The upper chest of a humanoid robot has three open speaker holes. They need a cover that lets the sound out and gives the chest a raised panel below the neck.

- It lies on the chest plate's curved outer face, which is supplied as a surface.
- The speaker holes are 38 mm across, at Y −52, 0 and 52, Z 528, in mm from the midline and the hip roll axes. Behind each is a 32 mm cone.
- Four slots in the chest, whose upper edges are at Z 448, must stay open.
- The neck opening, Y ±74 from Z 584 upward, with its lower corners rounded to 26 mm, must stay clear.
- It may stand up to 6 mm out, within Y ±120.
- It carries no load but a hand's touch, and fingers must not reach the cones.
- Volume: 300 a year.

No load acts here, so shape and sound decide. The back must follow a doubly curved chest closely enough to be glued on. I take the chest's own surface for the back and the same surface moved 4 mm forward for the front. Printing in resin gives both curves without a tool, which suits 300 a year, and the piece is painted silver.

Each speaker gets 37 holes of 3.6 mm in a honeycomb 5.6 mm apart. The group is 37 mm across, so it just fills the 38 mm opening behind. Its open area is 37 × 10.2 = 377 mm², or 47% of the cone, and the holes are too small for a finger.

The lower edge is at Z 455, 7 mm above the slots, with rounded corners. The sides widen upward, and the top is cut out round the neck. Glue leaves the front free of screws.

The model, in build123d:

```python
"""Bib. The raised panel under the chin, with the three speaker grilles."""

import math
from bisect import bisect
from functools import cache
from itertools import accumulate
from build123d import *

ANKLE_MOTORS = {"upper": (30, -114, -1), "lower": (30, -202, 1)}
X, Y, Z = Vector(1, 0, 0), Vector(0, 1, 0), Vector(0, 0, 1)
DRAFT = 1.5
WAYS = {"x": X, "y": Y, "z": Z}


def across(axis, level):
    return {"x": Plane.YZ.offset(level), "y": Plane.XZ.offset(-level), "z": Plane.XY.offset(level)}[axis]


def grid(us, vs):
    return [(u, v) for u in us for v in vs]


def disc(d, at=(0, 0)):
    return Face(Wire.make_circle(d / 2, Plane((*at, 0))))


def outline(*corners):
    """A polygon through corners (u, v), rounded where a corner has a radius (u, v, r)."""
    points, runs = [Vector(*c[:2]) for c in corners], []
    for k, (corner, point) in enumerate(zip(corners, points)):
        a, b = (points[k - 1] - point).normalized(), (points[(k + 1) % len(points)] - point).normalized()
        r, half = corner[2] if len(corner) > 2 else 0, math.radians(a.get_angle(b)) / 2
        runs.append((point + a * (r / math.tan(half)), point + (a + b).normalized() * (r / math.sin(half) - r), point + b * (r / math.tan(half))) if r else (point,))
    return closed(runs)


def closed(runs):
    """The face within points and three-point arcs, joined by straight lines."""
    edges = []
    for run, following in zip(runs, runs[1:] + runs[:1]):
        if len(run) == 3:
            edges.append(Edge.make_three_point_arc(*run))
        if (run[-1] - following[0]).length > 1e-6:
            edges.append(Edge.make_line(run[-1], following[0]))
    return Face(Wire(edges))


def oblong(u0, u1, v0, v1, r=0):
    return outline((u0, v0, r), (u1, v0, r), (u1, v1, r), (u0, v1, r))


def symmetric(*corners):
    """An outline from its half at positive u."""
    return outline(*corners, *[(-c[0], *c[1:]) for c in corners[::-1]])


def pad(sketch, axis, start, end, mode=Mode.ADD):
    """Extrudes one sketch, or a list of them, along an axis from start to end."""
    faces = [across(axis, start) * face for face in (sketch if isinstance(sketch, list) else [sketch])]
    extrude(faces, amount=end - start, dir=WAYS[axis], mode=mode)


def pocket(sketch, axis, start, end):
    pad(sketch, axis, start, end, Mode.SUBTRACT)


def trim(sketch, axis):
    """Keeps what lies within the sketch, seen along the axis."""
    pad(sketch, axis, -900, 900, Mode.INTERSECT)


def section(x, y0, y1, z0, z1, n, mid, slope, side):
    """The outline across X at x: y0 to y1 wide at height mid, z0 to z1 high. n: 2 an ellipse, 3 full, 6 nearly square; (above, below) if they differ. Both halves lean in from mid by slope, the draft."""
    y, half, edges = (y0 + y1) / 2, (y1 - y0) / 2, []
    for high, power in zip((z1 - mid, z0 - mid), n if isinstance(n, tuple) else (n, n)):
        if abs(high) < 1e-6:
            edges.append(Edge.make_line((x, y1, mid), (x, y0, mid)))
            continue
        lean = min(slope * abs(high), 0.6 * half)
        turns = [k * math.pi / 400 for k in range(401)]
        rise = [abs(math.sin(t)) ** (2 / power) if 0 < k < 400 else 0 for k, t in enumerate(turns)]
        fine = [(x, y + (half - lean * r) * math.copysign(abs(math.cos(t)) ** (2 / power), math.cos(t)), mid + high * r) for t, r in zip(turns, rise)]
        run = [0, *accumulate(map(math.dist, fine, fine[1:]))]
        spots = [(bisect(run, s := run[-1] * k / 12) - 1, s) for k in range(1, 12)]
        points = [Vector(fine[0]), *(Vector(fine[i]) + (Vector(fine[i + 1]) - fine[i]) * ((s - run[i]) / (run[i + 1] - run[i])) for i, s in spots), Vector(fine[-1])]
        ways = [Vector(0, -lean, way * high).normalized() * (run[-1] / 12) for way in (1, -1)]
        edges.append(Edge.make_spline(points, ways, parameters=list(range(13)), scale=False))
    return Wire([edges[side < 0], Edge.make_line((x, y0, mid), (x, y1, mid))] if side else edges)


def rounded(s, depth, how):
    """Rows that close the end s over depth: a "dome", a barrel about "y" or "z" (which narrows at its tip, for draft), or "flat" with an edge of that radius."""
    x, y0, y1, z0, z1, n, mid = s
    y, out = (y0 + y1) / 2, []
    for f in (0.08, 0.12, 0.2, 0.3, 0.4, 0.5, 0.6, 0.7, 0.8, 0.87, 0.93, 0.97, 0.99, 1):
        fy, fz = {"dome": (f, f), "y": (1, f), "z": (f, 1 - (1 - f) ** 4 * 1.3), "flat": (1, 1)}[how]
        edge = abs(depth) * (1 - f) * (how == "flat")
        out.append((x + depth * (1 - math.sqrt(1 - f * f)), y + (y0 - y) * fy + edge, y + (y1 - y) * fy - edge, mid + (z0 - mid) * fz + edge, mid + (z1 - mid) * fz - edge, n, mid))
    return out


def even(rows):
    """Rows at even steps, on curves that pass through the given ones and never overshoot them: a loft through uneven sections bulges."""
    flat = [(*r[:5], *(r[5] if isinstance(r[5], tuple) else (r[5], r[5])), r[6]) for r in rows]
    steps = [math.hypot(b[0] - a[0], max(abs(v - u) for u, v in zip(a[1:5], b[1:5]))) for a, b in zip(flat, flat[1:])]
    rates = [[(v - u) / h for u, v in zip(a, b)] for a, b, h in zip(flat, flat[1:], steps)]
    slopes = [rates[0], *([2 * p * q / (p + q) if p * q > 0 else 0 for p, q in zip(a, b)] for a, b in zip(rates, rates[1:])), rates[-1]]
    out, count = [], min(max(round(sum(steps) / 15), 20), 40)
    for i in range(count):
        s, k = i * sum(steps) / (count - 1), 0
        while k < len(steps) - 1 and s > steps[k]:
            s, k = s - steps[k], k + 1
        t, h = s / steps[k], steps[k]
        r = [(1 + 2 * t) * (1 - t) ** 2 * a + t * (1 - t) ** 2 * h * p + t * t * (3 - 2 * t) * b + t * t * (t - 1) * h * q for a, b, p, q in zip(flat[k], flat[k + 1], slopes[k], slopes[k + 1])]
        out.append((*r[:5], (r[5], r[6]), r[7]))
    return out


def laid(rows, wall, start, end, past):
    rows = [(*r[:5], r[5] if len(r) > 5 else 2.5, r[6] if len(r) > 6 else (r[3] + r[4]) / 2) for r in rows]
    if wall:
        slope = lambda k, i: (rows[min(k + 1, len(rows) - 1)][i] - rows[max(k - 1, 0)][i]) / (rows[min(k + 1, len(rows) - 1)][0] - rows[max(k - 1, 0)][0])
        rows = [(r[0], *(r[i] + wall * math.hypot(1, slope(k, i)) * (1 if i % 2 else -1) for i in range(1, 5)), *r[5:]) for k, r in enumerate(rows)]
    for way, how in ((1, start), (-1, end)):
        first, rest = (rows[0], rows[1:]) if way > 0 else (rows[-1], rows[-2::-1])
        first = (first[0] + way * (wall if how else -past * bool(wall)), *first[1:])
        rows = ((rounded(first, way * max(how[0] - wall, 1), how[1]) if how else [first]) + rest)[::way]
    return even(rows)


def body(rows, wall=0.0, start=None, end=None, side=0, past=1.0, draft=1.5, at=Plane.XY):
    """A smooth solid along X through rows (x, y0, y1, z0, z1, n, mid); n and mid may be left off; mid = z0 (a flat bottom) is for solid bodies with square or dome ends only.
    start, end: (depth, "dome", "y", "z" or "flat") closes that end inside the first or last x, round or with an edge radius, and the next row lies further in than depth; None cuts it square and leaves it open.
    With wall: the room inside, which runs past an open end. side: 1 or -1 gives only what lies above or below mid; a room then reaches 1 past it, so that a half shell is the one less the other. at: where X, Y and Z lie."""
    rows = [(*r[:6], r[6] - side * bool(wall)) for r in laid(rows, wall, start, end, past)]
    near = [(rows[max(k - 1, 0)], rows[min(k + 1, len(rows) - 1)]) for k in range(len(rows))]
    steep = [min(math.hypot(1, max(abs(b[1] - a[1]), abs(b[2] - a[2])) / (b[0] - a[0])), 4) for a, b in near]
    return Solid.make_loft([at * section(*r, math.tan(math.radians(draft)) * s, side) for r, s in zip(rows, steep)])


SHIN_PARTING = ANKLE_MOTORS["upper"][0]
SKINS = {
    "trunk": ("x", None, None, [(z, back, front, -half, half, n) for z, back, front, half, n in (
        (96, -108, 110, 112, 3.6), (130, -116, 116, 120, 3.6), (200, -126, 119, 135, 3.6), (300, -135, 124, 152, 3.3), (380, -140, 130, 163, 3), (420, -141, 133, 174, 2.7),
        (455, -141, 134, 192, 2.4), (500, -139, 130, 205, 2.2), (540, -133, 118, 204, 2.2), (565, -122, 104, 195, 2.3), (585, -107, 88, 175, 2.4), (602, -89, 69, 148, 2.5),
        (615, -70, 49, 122, 2.5), (624, -54, 31, 96, 2.4), (630, -42, 18, 70, 2.3))]),
    "shoulder": ("x", None, (48, "z"), [(-99.5, -41, 41, -41, 41, 2), (-78, -44, 44, -42, 43, 2.1), (-48, -54, 54, -45, 47, 2.9), (-18, -57, 57, -48, 48, 4), (48, -57, 57, -48, 48, 4.5)]),
    "upper arm": ("y", (43, "z"), None, [(-327, -23, 63, -36.5, 36.5, 6), (-262, -32, 58, -36.5, 36.5, 6), (-236, -42, 47, -37, 37, 5), (-216, -44, 44, -41, 41, 3), (-190, -45, 45, -45, 45, 2.3),
                                         (-150, -43.5, 43.5, -43.5, 43.5, 2.1), (-100.5, -41.5, 41.5, -41.5, 41.5, 2)]),
    "forearm": ("y", None, (48, "z"), [(-124.5, -57, 17, -37, 37, 2.3), (-88, -59, 21, -42.5, 42.5, 2.5), (-50, -59, 32, -52, 52, 3.1), (-18, -54, 42, -54.5, 54.5, 3.8), (48, -48, 46, -54.5, 54.5, 4.5)]),
    "wrist": ("x", None, None, [(-90, -32, 32, -34, 34, 3), (-61, -35, 35, -36.5, 36.5, 3), (-30, -36.5, 36.5, -37, 37, 2.5), (-0.5, -37, 37, -37, 37, 2.3)]),
    "shin": ("x", None, None, [(z, -20, front, -half, half, n, SHIN_PARTING) for z, front, half, n in ((-278, 47, 31, 4.5), (-250, 64, 32, 4), (-205, 83, 35, 3.5), (-118, 85, 35, 3.5), (-75, 73, 33, 3.5), (-42, 53, 30, 3.5))]),
    "head": ("x", None, None, [(z, back, front, -half, half, (n, 2.3), mid) for z, back, front, half, n, mid in (
        (-42, 20, 82, 16, 2.6, 60), (-35, -10, 92, 31, 3, 60), (-20, -45, 101, 47, 3.4, 60), (5, -70, 112, 61, 3.6, 60), (45, -85, 125, 77, 3.6, 60), (90, -90, 134, 87, 3.6, 60), (128, -90, 137, 88, 3.4, 57),
        (155, -82, 128, 84, 3, 48), (178, -58, 109, 72, 2.7, 38), (194, -34, 89, 58, 2.5, 33), (206, -10, 66, 39, 2.3, 29), (211, 7, 49, 22, 2.3, 28), (212.5, 19, 37, 9, 2.3, 28))]),
}
BIB = [(88, 455, 40), (108, 590)]
NECK_HOLE = 74
NECK_LINE = {1: 584, -1: 619}
GRILLES = grid((-52, 0, 52), [528])


@cache
def skin(name, wall=0, side=0):
    """The outer body of a link; with wall the room inside it, with side one half."""
    split, start, end, rows = SKINS[name]
    rows = [(z, *((-y1, -y0, x0, x1) if split == "x" else (x0, x1, y0, y1)), n, *(mid or [0])) for z, x0, x1, y0, y1, n, *mid in rows]
    if name == "head" and wall:
        rows = [*rows[1:-3], (rows[-3][0] - wall, *rows[-3][1:])]
    return body(rows, wall, start, end, side, draft=DRAFT * (name != "head"), at=Plane((0, 0, 0), Z, WAYS[split]))


def honeycomb(at, rings, pitch):
    span = range(-rings, rings + 1)
    return [(at[0] + pitch * (i + j / 2), at[1] + pitch * j * math.sqrt(3) / 2) for i in span for j in span if abs(i + j) <= rings]


chest = skin("trunk", 0, 1)
with BuildPart() as bib:
    add(Pos(4, 0, 0) * chest)
    trim(symmetric(*BIB), "x")
    add(chest, mode=Mode.SUBTRACT)
    pocket([oblong(-NECK_HOLE, NECK_HOLE, NECK_LINE[1], 720, 26), *[disc(3.6, at) for middle in GRILLES for at in honeycomb(middle, 3, 5.6)]], "x", 0, 160)

result = bib.part
```
